The control box on a machine's handle is wider than the column behind it, and needs a back that joins the two.

Heights run up the column from its hinge. The column's front is flat, 220 mm wide, with a cable window 186 mm wide and 190 mm high, rounded by 10 mm, centred at 385 mm. The box is a welded shell of 1.5 mm steel, open at the back. Its rear edge is 244 mm wide outside and reaches from 213 to 500 mm; its lower wall slopes forward.

Both joints will be welded and must keep rain out of the box. Users lean on the panel. Cables pass from column to box. 200 a year.

Box and column differ in width by 24 mm, so neither can close the other. A flat plate between them gives each a face to be welded to.

It is laser cut from 2 mm S235, a little thicker than the box so that it stands the weld on both sides, and needs no fold. It is 244 mm wide and runs from 212 to 500 mm. The extra millimetre at the bottom is a ledge for the weld under the sloping wall. Each side overhangs the column by 12 mm.

The plate repeats the column's window, 186 × 190 mm with 10 mm corners. The two edges lie on each other, so one weld round the window holds the plate and seals the joint, and cables meet no step. It is powder coated with the column.

The model, in OpenSCAD:

```openscad
// Panel base. The box's back, drawn lying: its y is the height. It is welded to the column all round the window.

$fn = 96;

PANEL_W = 244;
PANEL_Z = [215, 500];
PANEL_BASE_T = 2;

WIRE_WINDOW = [186, 190];
WIRE_WINDOW_R = 10;
WIRE_WINDOW_MIDDLE = [0, 385];

eps = 0.01;

module oblong(size, r, middle = [0, 0]) {
    translate(middle)
        offset(r = r)
            square([size[0] - 2 * r, size[1] - 2 * r], center = true);
}

difference() {
    translate([-PANEL_W / 2, PANEL_Z[0] - 3, 0])
        cube([PANEL_W, PANEL_Z[1] - PANEL_Z[0] + 3, PANEL_BASE_T]);

    translate([0, 0, -eps])
        linear_extrude(height = PANEL_BASE_T + 2 * eps)
            oblong(WIRE_WINDOW, WIRE_WINDOW_R, WIRE_WINDOW_MIDDLE);
}
```
